- Removable top cover over the fuel tank and turbine of an uncrewed aircraft.
- Stations count aft from the nose, heights from the nose tip.
- The fuselage opening runs from station 1,272 to 2,300, and down to height 570 on both flanks. The crown reaches about 677. Seen from the side, the opening's lower corners are rounded by 6 mm.
- A tank 340 mm wide, at stations 1,273 to 1,633, and a turbine with 300 mm wide feet must lift straight out. The firewall between them, at station 1,640, stays in place and reaches up to the inside of the cover.
- Fixing points: six plastic clips on the fixed skin, at stations 1,400, 1,850 and 2,220 on each side. They take 3.5 mm tapping screws, 10 mm inside the opening's edge.
- The outside must lie flush with the fuselage.
- The bay below is warm and has drains. Rain, salt air, suction in flight.
- Opened for service only; 24 a year.

One cover over the whole opening lets both tank and turbine come out upward. The opening is about 390 mm wide at the tank's front, so the 340 mm tank passes with 25 mm on each side there, and with about 15 mm beside the clips.

The cover is a shallow, doubly curved shell. I lay it up over a plug from carbon cloth and epoxy with a thin foam core, 2 mm thick, which suits 24 a year and keeps a metre-long piece light enough for one person.

It stays 1.5 mm clear of the opening at the front and along the flanks, and 3 mm at the back. Its four lower corners are rounded to 4.5 mm, seen from the side, which keeps at least 1.5 mm there too. Left square, the front two would foul the opening's rounded corners by 0.4 mm, and the rear two would clear them by only 0.6 mm. Six 4 mm holes pass the tapping screws with some room for error. Hinges or quick latches would add weight for a cover that opens only for service. The seam carries no seal, so some rain gets in and leaves by the drains. Nor does the cover by itself seal against the firewall: the gap is 0.05 mm, suction widens it, and flame or fuel vapour could pass between turbine and tank. So I ask the firewall's designer for a lip seal along its top edge, which must be on before flight: a 1.5 mm strip of fireproof silicone reinforced with glass cloth, on the turbine's side and standing 10 mm above the edge. It is bonded only from 5 mm below the edge down, which leaves it room to bend, and is cured with a lean toward the turbine. The cover then bends it over that way, clear of the narrow gap, and it springs after the cover when suction lifts it. The cover's inside is smooth there for it, with no clip or screw within 200 mm.

The part in CadQuery (millimetres):

```python
"""Engine cover."""

import math
from functools import cache
import cadquery as cq

LINES = [(0, 0, 0, 0), (60, 106, 138, -58), (250, 218, 304, -125), (550, 284, 465, -195), (1000, 300, 611, -227), (1500, 278, 677, -140),
         (2000, 235, 659, 25), (2500, 181, 595, 178), (3000, 130, 530, 268), (3500, 88, 480, 318), (3900, 56, 446, 350)]
FULLNESS = 0.1
SKIN = 2
SEAM = 1.5
DOME_AT = 3760
COVER_AT, COVER_END, COVER_Z = 1272, 2300, 570
COVER_SCREWS = (1400, 1850, 2220)
COVER_CORNER = 6 - SEAM  # seen from the side; the opening's corners are rounded by 6
CLIP = (40, 16, 10)
Y = cq.Vector(0, 1, 0)


def sin(degrees):
    return math.sin(math.radians(degrees))


def cos(degrees):
    return math.cos(math.radians(degrees))


def oval_point(half, bottom, top, angle, full=FULLNESS):
    s, c = sin(angle), cos(angle)
    return half * s * (1 + full * c * c), (top + bottom) / 2 - (top - bottom) / 2 * c * (1 + full * s * s)


@cache
def fair_lines():
    return cq.Edge.makeSpline([cq.Vector(*row[1:]) for row in LINES], parameters=[math.sqrt(row[0]) for row in LINES])


def loft_point(root, angle):
    """The outer surface at station root squared; angle 0 is the belly, 180 the crown."""
    half, top, bottom = fair_lines().positionAt(root, mode="parameter").toTuple()
    x, z = oval_point(half, bottom, top, angle)
    return cq.Vector(x, root * root, z)


def skin_point(root, angle, wall):
    """The same, a wall further in. Its sections stay flat and lie one wall further aft."""
    point = loft_point(root, angle)
    if wall:
        along = loft_point(root + 0.001, angle) - point
        around = loft_point(root, angle + 0.01) - loft_point(root, angle - 0.01)
        out = along.cross(around).normalized()
        if out.dot(cq.Vector(sin(angle), 0, -cos(angle))) < 0:
            out = out * -1
        point = point - cq.Vector(out.x, 0, out.z) * (wall * (1 + out.y) / (1 - out.y ** 2))
    return point + Y * wall


@cache
def skin_face(start, end, wall, beyond=0):
    first, last = (math.sqrt(y - wall) for y in (start, end))
    count = max(12, round((last - first) / 1.5))
    angles = [-beyond + (180 + 2 * beyond) * j / 24 for j in range(25)]
    grid = [[skin_point(first + (last - first) * i / count, a, wall) for a in angles] for i in range(count + 1)]
    return cq.Face.makeSplineApprox(grid, tol=0.02, minDeg=3, maxDeg=5)


def half_body(start, end, wall=0.0):
    """The solid port half of the fuselage between two stations."""
    face = skin_face(start, end, wall)
    ends, sides = [], []
    for e in face.Edges():
        flat = abs(e.startPoint().y - e.endPoint().y) < 1
        (ends if flat else sides).append(e)
    chords = [cq.Edge.makeLine(e.startPoint(), e.endPoint()) for e in ends]
    middle = cq.Face.makeFromWires(cq.Wire.assembleEdges(sides + chords))
    caps = [cq.Face.makeFromWires(cq.Wire.assembleEdges([e, c])) for e, c in zip(ends, chords)]
    return cq.Solid.makeSolid(cq.Shell.makeShell([face, middle, *caps]))


def whole_body(start, end, wall=0.0):
    half = half_body(start, end, wall)
    return cq.Workplane(obj=half).union(cq.Workplane(obj=half.mirror("YZ")))


def on_skin(y, level, wall=0.0):
    """Where a level line from the middle to port meets the skin, and the outward normal there."""
    face = skin_face(500, DOME_AT, wall, 10)
    line = cq.Edge.makeLine(cq.Vector(0, y, level), cq.Vector(400, y, level))
    inside = min(line.split(face).Edges(), key=lambda e: e.Center().x)
    point = inside.endPoint()
    normal = face.normalAt(point)
    return point, normal if normal.x > 0 else normal * -1


def cover_holes():
    """Screw places on the port side: the point on the inside, and the outward direction."""
    holes = []
    for y in COVER_SCREWS:
        _, out = on_skin(y, COVER_Z, SKIN)
        point, out = on_skin(y, COVER_Z - CLIP[0] / 4 * math.hypot(out.x, out.y), SKIN)
        up = (Y - out * out.y).cross(out).normalized()
        if up.z < 0:
            up = up * -1
        holes.append((point + up * (CLIP[0] / 2), out))
    return holes


def make_engine_cover():
    """Its outline, seen from the side, is trimmed to clear the opening all round."""
    start, end, foot = COVER_AT + SEAM, COVER_END - 2 * SEAM, COVER_Z + SEAM
    outline = (
        cq.Workplane("XY")
        .box(600, end - start, 130)
        .edges("|X")
        .fillet(COVER_CORNER)
        .translate((0, (start + end) / 2, foot + 65))  # its upper corners lie above the crown
    )
    cover = (
        whole_body(COVER_AT, COVER_END)
        .cut(whole_body(COVER_AT - 20, COVER_END + 20, SKIN))
        .intersect(outline)
    )
    for at, out in cover_holes():
        rod = cq.Solid.makeCylinder(4 / 2, 15, at - out * 5, out)
        cover = cover.cut(cq.Workplane(obj=rod)).cut(cq.Workplane(obj=rod.mirror("YZ")))
    return cover


result = make_engine_cover()
```
